A user switches the aircraft on at its tail, by pressing a small side-acting switch on the circuit board through the body wall. A lamp next to the switch should be visible at the same spot.

Along the pressing direction, with the switch's plunger tip at zero, the wall's inner face is 1.3 mm away at the nearest and its outer face about 2.4 mm. The hole in the wall is 4.4 mm across, its centre 0.6 mm below the plunger's. The switch moves 0.3 mm and returns by itself. The part goes into the wall from inside before the body is closed, and must not fall out or need fixing. It has to be easy to find with a fingertip, also when pressed. Quantity: 50,000 a year.

To show the lamp without a separate light guide, the button itself is clear polycarbonate, moulded in one piece.

It is a 4 mm pin with a flange at the inner end. The pin has 0.2 mm of play all round in the 4.4 mm hole. The 5.6 mm flange overlaps the hole's edge by 0.38 mm even when the pin lies to one side, so the button can't come out.

The flange is 1 mm thick and rests on the plunger, leaving at least 0.3 mm to the wall; the switch's spring is never squeezed by the body. Overall length is 3 mm, so the tip stands about 0.6 mm out, and still 0.3 mm when pressed. A 0.5 mm radius softens the rim.

All faces are round and open toward one side, so a plain two-part mould makes it, parted at the back of the flange. The sides of pin and flange have 1° of draft, narrowing toward the tip; straight sides would rub along the steel all the way out and could score the clear plastic. The draft takes only 0.03 mm off the pin's radius at its tip.

The part in CadQuery (millimetres):

```python
"""Power button. The origin is on the hole's axis, level with the plunger's tip; Z points out through the wall."""

import cadquery as cq

BUTTON_D = 4
BUTTON_FLANGE = 0.8
BUTTON_DRAFT = 0.0175  # 1 degree, as the radius lost per millimetre toward the tip
BUTTON_Y = (34.5, 35.5, 37.5)  # from the aircraft's origin: back of the flange (at the plunger's tip), its front (0.3 off the wall), tip of the pin


def make_power_button():
    flange, tip = BUTTON_Y[1] - BUTTON_Y[0], BUTTON_Y[2] - BUTTON_Y[0]
    return (
        cq.Workplane("XZ")
        .polyline([
            (0, 0),
            (BUTTON_D / 2 + BUTTON_FLANGE, 0),
            (BUTTON_D / 2 + BUTTON_FLANGE - flange * BUTTON_DRAFT, flange),
            (BUTTON_D / 2, flange),
            (BUTTON_D / 2 - (tip - flange) * BUTTON_DRAFT, tip),
            (0, tip),
        ])
        .close()
        .revolve(360, (0, 0), (0, 1))
        .faces(">Z")
        .edges()
        .fillet(0.5)
    )


result = make_power_button()
```
